A spindle's hoses and cable reach a robot's tool through a bent steel neck. This piece holds the neck out beyond the spindle's rear end.

Datum: the flat mounting face on the tool and its axis. Y runs along the strut.

- Mounting face: a disc 170 mm across with two M8 threads at Y 52, Z ±26. Another foot occupies it up to Y −3.
- Neck: a tube threaded M40 × 1.5, standing square to the face at Y 282. Its angle is set at assembly. Nuts measure 55 mm across flats. The conduit grips the neck's far end, about 175 mm behind the mounting face and 125 mm to one side.
- The spindle lies over the strut, its axis 56 mm above the mounting face. Its round body is 80 mm across as far as Y 96; its rear cap, 84 mm across, lies 14 mm above the face as far as Y 186.
- Allow 100 N in any direction at the neck, for weight and tugging.
- Coolant and chips. It swings with the tool, so keep it light.
- Quantity: 1,200 a year.

Only 14 mm is free under the spindle, which rules out a folded or ribbed arm. A flat plate fits: 10 mm of 5052-H32, laser-cut, leaves 4 mm below the cap. The M8 screws' heads reach 18 mm above the face, but they stand to either side of the spindle's lowest line and clear its round body by 2.7 mm. They go in before the spindle. Steel of that thickness would weigh nearly three times as much at the end of the arm.

The plate is 84 mm wide and runs from Y 34 to 324, with its outer end rounded. The neck passes through a 40.5 mm hole, and one nut on each face clamps it at any angle. Across corners the nuts measure about 64 mm, so they bear fully on the plate.

At the two 9 mm screw holes, 66 mm of width remains. A tug of 100 N on the plate itself, at 230 mm, gives 23 N m and about 21 MPa there. The conduit tugs at the neck's far end, though. With the neck turned outward that lies 355 mm along the strut and 180 mm off it, a lever of about 400 mm: 40 N m and 36 MPa, still far below yield. The strut then gives way by nearly 2 mm at the neck, which a hose neck does not mind. The aluminium is left bare.

The part in build123d (millimetres):

```python
"""Conduit strut. Z = 0 is the mounting face; X here is the brief's Y, and Y here is its Z."""

from collections import namedtuple
from functools import cache
from build123d import *

WRIST = 250
STOCK = 3  # left on cast faces that are machined
DRAFT = 2
LEAD_IN = 0.8
PITCHES = {3: 0.5, 4: 0.7, 5: 0.8, 6: 1, 8: 1.25, 10: 1.5, 12: 1.75, 14: 2, 16: 2, 20: 2.5}
CLEARANCE = {3: 3.4, 4: 4.5, 5: 5.5, 6: 6.6, 8: 9, 10: 11, 12: 13.5, 16: 17.5}
COUNTERBORE = {5: 10, 6: 11, 8: 15, 10: 18, 12: 20, 16: 26}
GROOVES = {3: (4, 2.3), 2: (2.65, 1.5)}  # width and depth by the O-ring's cord, which is squeezed by a quarter
WAYS = {"+X": (1, 0, 0), "-X": (-1, 0, 0), "+Y": (0, 1, 0), "-Y": (0, -1, 0), "+Z": (0, 0, 1), "-Z": (0, 0, -1)}
Facing = namedtuple("Facing", "out at d inner rise", defaults=(0, STOCK + 1))
Flat = namedtuple("Flat", "out at size rise", defaults=(STOCK + 1,))
Boring = namedtuple("Boring", "out at d depth rough", defaults=(2 * STOCK,))  # rough: how much smaller it comes
Spigot = namedtuple("Spigot", "out at d height")
Drilled = namedtuple("Drilled", "out points d depth sink sink_d", defaults=(0, 0))
Tapped = namedtuple("Tapped", "out points d depth through fine spare", defaults=(False, None, 3))  # fine: the pitch, if not coarse; spare: pitches drilled deeper
Reamed = namedtuple("Reamed", "out points d depth")
Channel = namedtuple("Channel", "out at path cord", defaults=(3,))  # for an O-ring that is laid along the rim of the sketch path()


def facing(out, at=(0, 0, 0)):
    """The plane through a point whose normal is the named way."""
    return Plane(origin=at, x_dir=(0, 1, 0) if out[1] == "X" else (1, 0, 0), z_dir=WAYS[out])


def along(out, at=(0, 0, 0), spin=0):
    """The place of a round piece whose own Z points the named way."""
    return Location(facing(out, at)) * Rot(0, 0, spin)


def corners(width, height):
    return [(u * width / 2, v * height / 2) for u, v in ((1, 1), (-1, 1), (-1, -1), (1, -1))]


def shifted(points, out, distance):
    return tuple(tuple(Vector(point) + Vector(WAYS[out]) * distance) for point in points)


def passing(tapped, thickness, sink=0):
    """The clearance holes, through that thickness, for screws that go into these tapped holes."""
    return Drilled(tapped.out, shifted(tapped.points, tapped.out, thickness), CLEARANCE[tapped.d], thickness, sink, COUNTERBORE.get(tapped.d, 0))


def moved(holes, place):
    """The same holes, seen from the piece that stands at this place."""
    back = place.inverse()
    way = (back * Pos(WAYS[holes.out])).position - back.position
    out = max(WAYS, key=lambda name: way.dot(Vector(WAYS[name])))
    return holes._replace(out=out, points=tuple(tuple((back * Pos(point)).position) for point in holes.points))


def outline(points, plane=Plane.XY):
    """A sketch through corners (u, v) or (u, v, radius)."""
    with BuildSketch(plane) as sketch:
        Polygon(*[point[:2] for point in points], align=None)
        for point in points:
            if len(point) > 2 and point[2]:
                fillet(sketch.vertices().sort_by_distance((*point[:2], 0))[0], point[2])
    return sketch.sketch


def turned(profile, plane=Plane.XY, mode=Mode.ADD, arc=360):
    """Revolves corners (radius, height) or (radius, height, fillet) about the plane's normal."""
    section = outline(profile, Plane(plane.origin, plane.x_dir, plane.x_dir.cross(plane.z_dir)))
    revolve(section, Axis(plane.origin, plane.z_dir), arc, mode=mode)


def sleeve(inner, outer, z0, z1, edge=0):
    """The profile of a ring between two diameters, its outer edges chamfered."""
    rim = [(outer / 2 - edge, z0), (outer / 2, z0 + edge), (outer / 2, z1 - edge), (outer / 2 - edge, z1)] if edge else [(outer / 2, z0), (outer / 2, z1)]
    return [(inner / 2, z0), *rim, (inner / 2, z1)]


def raised(sketch, height, taper=DRAFT, mode=Mode.ADD):
    """Extrudes a sketch along its normal, with draft."""
    extrude(sketch, height, taper=taper, mode=mode)


def pitch_of(taps):
    return taps.fine or PITCHES[taps.d]


def tap_drill(taps):
    return round(taps.d - pitch_of(taps) + 0.01, 1)


def hole_profile(cut):
    if isinstance(cut, Tapped):
        core, floor = tap_drill(cut) / 2, -cut.depth - cut.spare * pitch_of(cut)
        tip = [(0, -cut.depth)] if cut.through else [(core, -cut.depth), (core, floor), (0, floor - 0.36 * core)]
        return [(0, 0), (cut.d / 2, 0), (cut.d / 2, -cut.depth), *tip]
    if getattr(cut, "sink", 0):
        return [(0, 0), (cut.sink_d / 2, 0), (cut.sink_d / 2, -cut.sink), (cut.d / 2, -cut.sink), (cut.d / 2, -cut.depth), (0, -cut.depth)]
    return sleeve(0, cut.d, -cut.depth, 0)


def cutter(cut):
    """The solids that a machined feature takes away."""
    with BuildPart() as tool:
        if isinstance(cut, Facing):
            turned(sleeve(cut.inner, cut.d, 0, cut.rise))
        elif isinstance(cut, Flat):
            raised(outline([(*corner, 10) for corner in corners(*cut.size)]), cut.rise, 0)
        elif isinstance(cut, Boring):
            turned([(0, 0), (cut.d / 2 + LEAD_IN, 0), (cut.d / 2, -LEAD_IN), (cut.d / 2, -cut.depth), (0, -cut.depth)])
        elif isinstance(cut, Spigot):
            r, h = cut.d / 2, cut.height
            turned([(r, 0), (r + STOCK + 2, 0), (r + STOCK + 2, h), (r - LEAD_IN, h), (r, h - LEAD_IN)])
        elif isinstance(cut, Channel):
            width, depth = GROOVES[cut.cord]
            rim = cut.path().face().outer_wire()
            extrude(Face(rim.offset_2d(width / 2), [rim.offset_2d(-width / 2)]), depth, dir=(0, 0, -1))
        else:
            turned(hole_profile(cut))
    return [along(cut.out, point) * tool.part.solid() for point in (cut.points if hasattr(cut, "points") else [cut.at])]


def machine(*cuts):
    """Takes machined features out of the part in hand: faces, then seats, then holes."""
    for kinds in ((Facing, Flat), (Boring, Spigot, Channel), (Drilled, Tapped, Reamed)):
        if solids := [solid for cut in cuts if isinstance(cut, kinds) for solid in cutter(cut)]:
            add(solids, mode=Mode.SUBTRACT)


GLAND_THREAD = 40
SHEET = 3


@cache
def make_cover(sketch_of, holes, thickness=SHEET):
    """A flat cover on Z = 0."""
    with BuildPart() as cover:
        extrude(sketch_of(), thickness, dir=(0, 0, 1))
        machine(*holes)
    return cover.part


ADAPTER_FACE = WRIST + 20
STRUT_TAPS = Tapped("+X", ((ADAPTER_FACE, 52, 26), (ADAPTER_FACE, 52, -26)), 8, 13)
STRUT_THICK, STRUT_END = 10, 282
STRUT_PLACE = along("+X", (ADAPTER_FACE, 0, 0))
STRUT_HOLES = passing(STRUT_TAPS, STRUT_THICK)


def strut_outline():
    with BuildSketch() as sketch:
        add(outline([(34, -42, 8), (STRUT_END + 42, -42, 40), (STRUT_END + 42, 42, 40), (34, 42, 8)]))
        with Locations((STRUT_END, 0)):
            Circle(GLAND_THREAD / 2 + 0.25, mode=Mode.SUBTRACT)
    return sketch.sketch


result = make_cover(strut_outline, (moved(STRUT_HOLES, STRUT_PLACE),), STRUT_THICK)
```
